The magnet of a spring-applied brake holds its coil and six springs, and must pull an armature plate back against 600 N. Heights are from its rear seat, which sits in a 95 mm register 3.2 mm deep. The braking armature lies at 24.2 mm and must move 0.2 mm. The springs, 7.5 mm across and 16.5 long when braking, stand on an 85 mm circle from 0 degrees, every 60. On the same circle three M5 screws pass through to the housing at 30, 150 and 270 degrees, and three M4 screws hold spacers on the front face at 90, 210 and 330, reaching 5.2 mm in. The coil is a ring of 56.4 to 73.6 mm, 17.5 long; its leads leave rearward at 90 degrees. A 42 mm bearing must pass through the middle, and cables run outside 96.4 mm. Yearly need: 12,000.

Flux needs low-carbon iron, so the body is a forged ring of C10C, turned all over, with its well milled.

It is 24 mm high, which leaves the armature its 0.2 mm, 96 mm across, and bored to 43 mm for the bearing. The coil's well runs from 56 to 74 mm and is 18.5 deep. The inner pole then has 1,011 mm², and the floor under the well, 5.5 mm thick, has 2π x 28 x 5.5 = 968 mm² where the flux turns, so neither chokes the other. At 600 N both carry about 1 T.

The outer pole is 11 mm wide and takes the spring pockets and the screw holes. Spring pockets of 8 mm leave 1.5 mm of iron on either side, and at 16.3 mm deep they give the springs their length. A 6 mm hole in the floor lets the leads out. The rear 4 mm is turned to 94.97 mm to enter the register.

The part in CadQuery (millimetres):

```python
"""Brake body. The magnet: two ring poles round the coil."""

import math
import cadquery as cq

LEAD = 0.5                      # lead-in chamfer
SLIP = 0.03                     # play of pilots and sliding seats, taken off the shaft
PITCH = {2: 0.4, 2.5: 0.45, 3: 0.5, 4: 0.7, 5: 0.8, 6: 1.0}
CLEAR = {2: 2.2, 2.5: 2.9, 3: 3.4, 4: 4.5, 5: 5.5, 6: 6.6}
TAP_DRILL = {2: 1.6, 2.5: 2.05, 3: 2.5, 4: 3.3, 5: 4.2, 6: 5.0}
DRILL_POINT = 140


def polar(radius, angle):
    return radius * math.cos(math.radians(angle)), radius * math.sin(math.radians(angle))


def circle_of(pcd, count, start=0):
    return [polar(pcd / 2, start + 360 * k / count) for k in range(count)]


def slope(length, angle):
    return length * math.tan(math.radians(angle))


REAR_BEARING = (20, 42, 12)
BRAKE_D, BRAKE_BORE, BRAKE_L, BRAKE_PCD = 96, REAR_BEARING[1] + 1, 24, 85
BRAKE_PILOT_D = 95
BRAKE_PILOT_L = 4
WELL_IN, WELL_OUT, WELL_DEPTH = 56, 74, 18.5
FIRST_MOUNT, FIRST_POST = 30, 90
BRAKE_MOUNTS, BRAKE_POSTS, BRAKE_SPRINGS = circle_of(BRAKE_PCD, 3, FIRST_MOUNT), circle_of(BRAKE_PCD, 3, FIRST_POST), circle_of(BRAKE_PCD, 6)
POST_TAP, LEAD_HOLE, LEAD_HOLE_AT = 9, 6, (0, (WELL_IN + WELL_OUT) / 4)
POCKET_D = 8
POCKET_DEPTH = 16.3


def section(corners):
    """Half a section (r, z), to be revolved about Z."""
    return cq.Workplane("XZ").polyline(corners).close()


def tap_drill_depth(size, depth):
    return depth + 2 * PITCH[size]


def tapped(size, depth):
    """A blind thread that runs down from z = 0, with the drill's run-on and point."""
    core, floor = TAP_DRILL[size] / 2, -tap_drill_depth(size, depth)
    return section([(0, 0), (size / 2, 0), (size / 2, -depth), (core, -depth), (core, floor),
                    (0, floor - slope(core, 90 - DRILL_POINT / 2))]).revolve(360, (0, 0, 0), (0, 1, 0))


def brake_pilot():
    r = (BRAKE_PILOT_D - SLIP) / 2
    return [(r - LEAD, 0), (r, LEAD), (r, BRAKE_PILOT_L)]


def brake_bore():
    r = BRAKE_BORE / 2
    return [(r + LEAD, BRAKE_L), (r, BRAKE_L - LEAD), (r, 0)]


r = BRAKE_D / 2
body = (
    section([*brake_pilot(), (r, BRAKE_PILOT_L), (r, BRAKE_L), *brake_bore()])
    .revolve(360, (0, 0, 0), (0, 1, 0))
    .copyWorkplane(cq.Workplane("XY", origin=(0, 0, BRAKE_L)))
    .circle(WELL_OUT / 2).circle(WELL_IN / 2).cutBlind(-WELL_DEPTH)
    .pushPoints(BRAKE_SPRINGS).hole(POCKET_D, POCKET_DEPTH)
    .pushPoints(BRAKE_MOUNTS).hole(CLEAR[5])
    .pushPoints([LEAD_HOLE_AT]).hole(LEAD_HOLE)
)
for x, y in BRAKE_POSTS:
    body = body.cut(tapped(4, POST_TAP).translate((x, y, BRAKE_L)))

result = body
```
